A small deep-sea winch needs a shaft to carry its line drum out of an oil-filled motor can into the sea. Distances run along the axis from the can's front face, positive toward the drum.

- Clutch: a 6 mm pilot bush at -42 to -38, and a 10 mm hub bore with a flat 3.5 mm from the axis, ending at -16.5.
- Ball bearing: 12 mm bore, -10 to -2; it must hold the shaft endways.
- Lip seal for 15 mm, at 1 to 8.
- Drum: 15 H8 bore from 10 to 71.5, slid on from the sea end, with a 4 mm cross pin at 16.
- Plain bush: 12 mm bore, 81 to 93, in seawater; cold, depth and swelling close it by up to 0.08 mm.

A snag puts 1 kN sideways at 49 (line) and, square to it, at 74 (ratchet); the motor gives 10 N m. Four a year.

Everything is round on one axis, so the shaft is turned from 316 bar, which stands both oil and seawater. It steps down both ways from 15 mm, so the clutch and bearing go on from one end and the drum from the other.

The bearing sits between the shoulder at -2 and a circlip in an 11.5 mm groove, which fixes the shaft endways. The seal runs on a full 15 mm; beyond it the diameter drops to 14.96 so the drum slides on. The sea-end journal is 11.75 mm: 0.25 mm of play less 0.08 still turns freely.

With supports at -6 and 87, the line's 22.5 N m and the ratchet's 7.7, at right angles, make 23.8 N m: 72 MPa, against a yield near 205.

A 1.5 mm deep flat takes the clutch's torque, and a 5.96 mm nose centres its other half. Flat and pin hole are milled in one set-up, so they stay aligned.

The model, in FreeCAD:

```python
"""Drum shaft."""

import FreeCAD as App
import Part
from FreeCAD import Vector

LIP_SEAL = (15, 26, 7)
BEARING = (12, 28, 8)
BEARING_Z = -10
SHAFT_CLIP = (11.5, 1.1)
SHAFT_END_D, SHAFT_END_Z, SHAFT_FLAT, SHAFT_TIP_Z, SHAFT_PLAY = 10, (-32, -14), 1.5, 94, 0.04
PILOT_BUSH = (6, 8, 4)
CLUTCH_DISC = 6
DRUM_Z = (10, 38, 45.5, 52.5, 60, 71.5)  # hub, flange, groove, flange, boss, end; the narrow groove keeps the fleet angle to 2 degrees
DRUM_PIN = 4
DRUM_PIN_Z = 16
BUSH, BUSH_FLANGE, JOURNAL_PLAY = (12, 14, 12), (20, 1), 0.25  # cold and depth shrink the bracket by 0.06, and the bush swells by 0.02
BRACKET_Z = 62
BRACKET_POCKET = (96, 20)  # houses the ratchet wheel
Y = Vector(0, 1, 0)
Z = Vector(0, 0, 1)


def half_section(*points):
    """The half section (radius, z) of a turned piece."""
    corners = [Vector(r, 0, z) for r, z in points]
    return Part.Face(Part.makePolygon(corners + corners[:1]))


def groove(piece, d0, d1, z, width):
    """Cuts a ring between two diameters, from z upward."""
    section = half_section((d0 / 2, z), (d1 / 2, z), (d1 / 2, z + width), (d0 / 2, z + width))
    return piece.cut(section.revolve(Vector(0, 0, 0), Z, 360))


BEARING_TOP = BEARING_Z + BEARING[2]
DRUM_BORE, SHAFT_FLAT_END = LIP_SEAL[0], SHAFT_END_Z[1] - 2
CLUTCH_FACE = SHAFT_END_Z[0] - CLUTCH_DISC  # where the teeth meet
SHAFT_NOSE_D, SHAFT_NOSE_Z = PILOT_BUSH[0] - SHAFT_PLAY, CLUTCH_FACE - PILOT_BUSH[2] + 0.5
SHAFT_SHOULDER_Z = BRACKET_Z + BRACKET_POCKET[1] - BUSH_FLANGE[1] - 2
SHAFT_NOSE = [(SHAFT_NOSE_D / 2 - 0.4, SHAFT_NOSE_Z), (SHAFT_NOSE_D / 2, SHAFT_NOSE_Z + 0.4), (SHAFT_NOSE_D / 2, SHAFT_END_Z[0])]
SHAFT_INNER = [*SHAFT_NOSE, (SHAFT_END_D / 2 - 0.5, SHAFT_END_Z[0]), (SHAFT_END_D / 2, SHAFT_END_Z[0] + 0.5), (SHAFT_END_D / 2, SHAFT_END_Z[1]), (BEARING[0] / 2 - 0.4, SHAFT_END_Z[1]),
               (BEARING[0] / 2, SHAFT_END_Z[1] + 0.4), (BEARING[0] / 2, BEARING_TOP), (DRUM_BORE / 2 - 0.5, BEARING_TOP), (DRUM_BORE / 2, BEARING_TOP + 1.5), (DRUM_BORE / 2, DRUM_Z[0] - 1)]
SHAFT_OUTER = [((BUSH[0] - JOURNAL_PLAY) / 2 - 0.8, SHAFT_TIP_Z), ((BUSH[0] - JOURNAL_PLAY) / 2, SHAFT_TIP_Z - 0.8), ((BUSH[0] - JOURNAL_PLAY) / 2, SHAFT_SHOULDER_Z),
               ((DRUM_BORE - SHAFT_PLAY) / 2 - 0.5, SHAFT_SHOULDER_Z), ((DRUM_BORE - SHAFT_PLAY) / 2, SHAFT_SHOULDER_Z - 0.5), ((DRUM_BORE - SHAFT_PLAY) / 2, DRUM_Z[0] - 1)]


def pin_hole(d):
    return Part.makeCylinder(DRUM_PIN / 2, d, Vector(0, d / 2, DRUM_PIN_Z), Y * -1)


section = half_section((0, SHAFT_NOSE_Z), *SHAFT_INNER, *reversed(SHAFT_OUTER), (0, SHAFT_TIP_Z))
shaft = section.revolve(Vector(0, 0, 0), Z, 360)
shaft = groove(shaft, SHAFT_CLIP[0], DRUM_BORE, BEARING_Z - SHAFT_CLIP[1], SHAFT_CLIP[1])
flat = Part.makeBox(SHAFT_END_D, SHAFT_END_D, 2 * SHAFT_END_D,
                    Vector(-SHAFT_END_D / 2, SHAFT_END_D / 2 - SHAFT_FLAT, SHAFT_FLAT_END - 2 * SHAFT_END_D))
shaft = shaft.cut(flat)  # the flat drives from the clutch
shaft = shaft.cut(pin_hole(DRUM_BORE))

result = shaft
Part.show(result)
```
